A hand-pushed slide on a small table comes to rest against the end of an M8 x 1.25 screw, and this part carries that screw. It stands on a beam 40 mm wide, whose M6 slot nuts lie on the beam's centreline, 32.5 mm to each side of the screw's axis. The axis is 22 mm above the beam. A rail ends 1 mm in front of the beam's front face. The screw pushes with 50 N, may be leaned on sideways with 50 N at its knob, and must keep its setting without creeping. Five a year; dry metal dust.

The screw needs a long thread, because a hand on the knob tries to tilt it. I mill a block of 6061-T6, 90 x 40 x 30 mm, as deep as the beam is wide. The front 24 mm is tapped M8, three diameters long; the rear 16 mm is opened to 8.5 mm so that the tap has less to cut.

To stop the setting creeping, an M6 set screw with a nylon tip presses on the thread from the right end. Its hole is plain for 28 mm and tapped beyond that. It lies 10 mm behind the front face, so that it passes in front of the right fixing screw's counterbore, with 1.5 mm of metal between them.

Both fixing screws sit in counterbores 6.2 mm deep, which sink their 6 mm heads. The block is anodised with its threads masked.

The part in CadQuery (millimetres):

```python
"""Rear block."""

import cadquery as cq

BEAM_W = 40
BLOCK_W, BLOCK_H, BLOCK_PITCH = 90, 30, 65
BLOCK_SINK = 6.2  # counterbores of its screws
FEED_RISE = 22  # the screw's axis above the beam
FEED_D = 8
FEED_HOLE = 8.5
FEED_THREAD_L = 24  # tapped in the front of the block
DRAG_D = 6
DRAG_WAY = 28  # plain hole from the block's right end to the nylon-tipped set screw's thread
DRAG_IN = 10  # its axis from the block's front face: it passes in front of the right screw's counterbore
DRAG_Y = DRAG_IN - BEAM_W / 2  # from the block's middle
EDGE = 0.5
PITCH = {4: 0.7, 5: 0.8, 6: 1, 8: 1.25}
CLEAR = {4: 4.5, 5: 5.5, 6: 6.6, 8: 8.4}
SINK_D = 11

rear = cq.Workplane("ZX", origin=(0, BEAM_W / 2, FEED_RISE))
right = cq.Workplane("YZ", origin=(BLOCK_W / 2, DRAG_Y, FEED_RISE))

block = (
    cq.Workplane("XY")
    .box(BLOCK_W, BEAM_W, BLOCK_H, centered=(True, True, False))
    .faces(">Z")
    .edges()
    .chamfer(EDGE)
    .copyWorkplane(cq.Workplane("XY", origin=(0, 0, BLOCK_H)))
    .pushPoints([(s * BLOCK_PITCH / 2, 0) for s in (-1, 1)])
    .cboreHole(CLEAR[6], SINK_D, BLOCK_SINK)
    .copyWorkplane(rear)
    .cboreHole(FEED_D, FEED_HOLE, BEAM_W - FEED_THREAD_L)  # M8
    .copyWorkplane(rear)
    .cskHole(FEED_HOLE, FEED_HOLE + 2 * EDGE, 90, depth=2 * EDGE)
    .copyWorkplane(right)
    .cboreHole(DRAG_D, CLEAR[DRAG_D], DRAG_WAY, depth=(BLOCK_W - FEED_D) / 2)  # M6
    .copyWorkplane(right)
    .hole(DRAG_D - PITCH[DRAG_D], depth=BLOCK_W / 2)
)

result = block
```
